Under the open top of an orchard carrier, one fore-and-aft rail bears half of the instrument sled and holds a 0.45 kg radio modem; two are needed a year. It spans 1,080 mm between two cross rails, each of which offers one M8 screw on its centreline. From the front end, sled bars cross on top at 560 and 1,060 mm and desk supports at 780 and 980 mm, all held by M6 screws from above that may have to shift when instruments change, while the modem hangs on the right side by two M6 threads at 570 and 670 mm and can only be screwed from the left. The worst load is 650 N down at 560 mm, in rain and dust.

Supports that may shift call for a continuous slot along the top, so this is 40 x 40 mm slotted profile in anodised 6063-T6, sawn to 1,080 mm. Nuts in the slot take the sled and the desk wherever they come to lie.

Each end's core is tapped M8, 26 mm deep, for the single screw through the cross rail.

As a simple beam the rail sees 650 x 560 x 520 / 1,080 = 175 N m. With a section modulus of 5.9 cm³ that is 30 MPa, and it sags about 2 mm. Both are acceptable for a sled.

The modem's two 6.6 mm holes pass sideways through the core, near the neutral axis, where they cost little strength. On the left a 14 mm bore, 5 mm deep, opens the slot's lips, so that each screw's head and washer go in and bear on the slot floor.

The part in CadQuery (millimetres):

```python
"""Modem rail. It lies along Z about its middle, with its front end at z = -540; +Y is up and -X is the left side."""

import cadquery as cq

P = 40
SLOT_W, LIP, SLOT_DEPTH = 8.2, 4.5, 11
CAVITY_W, CAVITY_DEPTH, SLOT_FLOOR_W = 20, 8, 14.5
CORE_D, CORE_THREAD = 6.8, 26
CORNER_R, VOID_D, VOID_AT = 4, 5.6, 14.5
HEAD_BORE, HEAD_BORE_DEPTH = 14, 5  # opens the slot's lips for a screw head
CLEAR = {3: 3.4, 4: 4.5, 5: 5.5, 6: 6.6, 8: 9, 10: 11, 12: 13}
BODY = 1160
INSIDE = BODY / 2 - P
STEREO_FIX = 50
MODEM_Y = 80
BOTH = (-1, 1)

length = 2 * INSIDE

floor, shoulder, lip = P / 2 - SLOT_DEPTH, P / 2 - CAVITY_DEPTH, P / 2 - LIP
half = [(floor, SLOT_FLOOR_W / 2), (shoulder, CAVITY_W / 2), (lip, CAVITY_W / 2), (lip, SLOT_W / 2), (P / 2, SLOT_W / 2)]
slot = (
    cq.Workplane("XY")
    .polyline([(x, -y) for x, y in half] + half[::-1])
    .close()
    .extrude(length / 2, both=True)
)

# The 40 mm cell has a core, four corner voids, and a slot on each outer side.
rail = cq.Workplane("XY").box(P, P, length).edges("|Z").fillet(CORNER_R)
for angle in (0, 90, 180, 270):
    rail = rail.cut(slot.rotate((0, 0, 0), (0, 0, 1), angle))
rail = (
    rail.faces(">Z").workplane(origin=(0, 0, 0))
    .hole(CORE_D)
    .faces(">Z").workplane(origin=(0, 0, 0))
    .rarray(2 * VOID_AT, 2 * VOID_AT, 2, 2)
    .hole(VOID_D)
)

for end in (">Z", "<Z"):
    rail = rail.faces(end).workplane(origin=(0, 0, 0)).hole(8, CORE_THREAD)

# Each screw hole runs through the core and out into the far slot.
left_side = cq.Workplane(cq.Plane(origin=(-P / 2, 0, 0), xDir=(0, 0, 1), normal=(-1, 0, 0)))
result = (
    rail.copyWorkplane(left_side)
    .pushPoints([(MODEM_Y + s * STEREO_FIX, 0) for s in BOTH])
    .cboreHole(CLEAR[6], HEAD_BORE, HEAD_BORE_DEPTH, depth=P - SLOT_DEPTH + 1)
)
```
